- The middle body of a servo motor: it holds the stator, joins two end shields and sheds about 56 W.
- Datum: front end and shaft axis. The shields stand 98 mm apart.
- Stator: 75.09 mm outside, from 22 to 82 mm; it must stay put under 7.1 N m, hot or cold. A notch on top, 4.1 wide and 1.8 deep, takes a 4 × 4 mm pin at 77.5 mm.
- Shields: pilots 73.97 mm in front and 74.97 behind, each 5 mm long; four M4 screws at each end on an 82 mm circle, from 31°, entering up to 7.5 mm. A 3 mm dowel at -31° clocks the rear one.
- Cable outlet on top: opening 9.5 × 7 mm centred at 88 mm, M2.5 screws 10 mm to each side.
- M6 cap heads, 10 mm across, lie on the diagonals of a 90 mm circle.
- Outside at most 80 mm square. 20,000 a year.

One section runs the whole length, so I extrude it in 6063-T6, saw it and bore it. A casting would need draft along 98 mm of bore.

The bore is 74 mm in front and 75 mm from 22 mm back. The 0.5 mm step is the stator's stop. The stator is 0.09 mm larger than its seat; heating the housing by 130 K opens it by 75 × 130 × 0.000023 = 0.22 mm, enough to drop it in. As the fit fades in a hot motor, the pin takes 7.1 / 0.0375 = 190 N.

The corners are cut away to pass the cap heads with 0.4 mm to spare, which leaves 2.1 mm of wall there and 2.5 mm at the middle of each side. The M4 threads sit where the section is thick and run 9 mm deep. Narrow grooves run along each side.

The model, in CadQuery:

```python
"""Housing. z runs rearward along the shaft axis from the motor's mounting face, 9 mm ahead of the housing's front end; y is up."""

import math
import cadquery as cq

FRAME = 80
FLANGE_T = 9
TIE_R, TIE_ANGLE = 41, 31  # the M4 shield screws
HOUSING_END = 107
HOUSING_FLAT, CORNER_FLOOR = 26, 30  # half a side face; where the corner groove's floor begins, which clears an M6 cap head
RIB_GROOVES = [(15.5, 18.3, 1.5), (23, 24.2, 0.8)]  # from, to, depth, on each half of each side
LEAD_IN = 0.5
PITCH = {2.5: 0.45, 3: 0.5, 4: 0.7, 5: 0.8}
FRONT_BORE = 74
TIE_THREAD, TIE_DRILL = 9, 12
DOWEL = (3, 8)
DOWEL_DEPTH = 4.5
STACK_Z = 31
STATOR_D = 75
STATOR_PIN = (4, 4)
STATOR_PIN_Z = 86.5
OUTLET_EDGE = 4.5
POWER_OUTLET = dict(width=29, length=23, nose=81, hole=97, slot=(9.5, 7), neck=3.2, seat=FRAME / 2)


def slope(degrees):
    return math.tan(math.radians(degrees))


def polar(r, degrees):
    return r * math.cos(math.radians(degrees)), r * math.sin(math.radians(degrees))


def around(r, count, start=0):
    return [polar(r, start + k * 360 / count) for k in range(count)]


def row(middle, pitch, count):
    return [middle + (k - (count - 1) / 2) * pitch for k in range(count)]


def spun(corners, degrees):
    c, s = polar(1, degrees)
    return [(x * c - y * s, x * s + y * c, *rest) for x, y, *rest in corners]


def outline(corners):
    """A face through corners (x, y, radius)."""
    face = cq.Face.makeFromWires(cq.Wire.makePolygon([cq.Vector(x, y, 0) for x, y, _ in corners], close=True))
    for radius in sorted({c[2] for c in corners}):
        spots = [c[:2] for c in corners if c[2] == radius]
        face = face.fillet2D(radius, [v for v in face.Vertices() if any(math.dist((v.X, v.Y), p) < 1e-4 for p in spots)])
    return face


def turned(corners):
    """Revolves corners (r, z) about z."""
    return cq.Workplane("XZ").polyline(corners).close().revolve(360, (0, 0, 0), (0, 1, 0))


def tapped(d, thread, drill):
    """A blind tapped hole that runs along -z from the origin, with the tap drill's point."""
    core = (d - PITCH[d]) / 2
    return turned([(0, 0), (d / 2, 0), (d / 2, -thread), (core, -thread), (core, -drill), (0, -drill - core * slope(31))])


def drilled(d, depth):
    """A blind hole that runs along -z from the origin, with the drill's point."""
    return turned([(0, 0), (d / 2, 0), (d / 2, -depth), (0, -depth - d / 2 * slope(31))])


TIES = around(TIE_R, 4, TIE_ANGLE)
HOUSING_DOWEL = polar(TIE_R, -TIE_ANGLE)


def body_corners(floor, grooves=()):
    """The body's section: a square whose corners are cut away to clear the mounting bolts."""
    side = FRAME / 2
    half = [c for a, b, deep in grooves for c in ((side, a, 0.3), (side - deep, a, 0.4), (side - deep, b, 0.4), (side, b, 0.3))]
    half += [(side, HOUSING_FLAT, 1), (floor, HOUSING_FLAT, 3)]
    quarter = half + [(y, x, r) for x, y, r in reversed(half)]
    return [c for k in range(4) for c in spun(quarter, 90 * k)]


def outlet_screws(outlet):
    return row(0, outlet["width"] - 2 * OUTLET_EDGE, 2)


front_r, stator_r = FRONT_BORE / 2, STATOR_D / 2
section = outline(body_corners(CORNER_FLOOR, RIB_GROOVES))
housing = cq.Workplane(obj=cq.Solid.extrudeLinear(section, cq.Vector(0, 0, HOUSING_END - FLANGE_T))).translate((0, 0, FLANGE_T))
housing = housing.cut(
    turned([(0, FLANGE_T), (front_r + LEAD_IN, FLANGE_T), (front_r, FLANGE_T + LEAD_IN), (front_r, STACK_Z), (stator_r, STACK_Z),
            (stator_r, HOUSING_END - LEAD_IN), (stator_r + LEAD_IN, HOUSING_END), (0, HOUSING_END)])
)

rear_tie = tapped(4, TIE_THREAD, TIE_DRILL)
front_tie = rear_tie.rotate((0, 0, 0), (1, 0, 0), 180)
for x, y in TIES:
    housing = housing.cut(front_tie.translate((x, y, FLANGE_T))).cut(rear_tie.translate((x, y, HOUSING_END)))
housing = housing.cut(drilled(DOWEL[0], DOWEL_DEPTH).translate((*HOUSING_DOWEL, HOUSING_END)))

top_holes = (
    cq.Workplane("XZ", origin=(0, FRAME / 2, 0))
    .pushPoints([(0, STATOR_PIN_Z)])
    .circle(STATOR_PIN[0] / 2)
    .pushPoints([(0, POWER_OUTLET["hole"])])
    .slot2D(*POWER_OUTLET["slot"])
    .pushPoints([(x, POWER_OUTLET["hole"]) for x in outlet_screws(POWER_OUTLET)])
    .circle(2.5 / 2)
    .extrude(FRAME / 4)
)

result = housing.cut(top_holes)
```
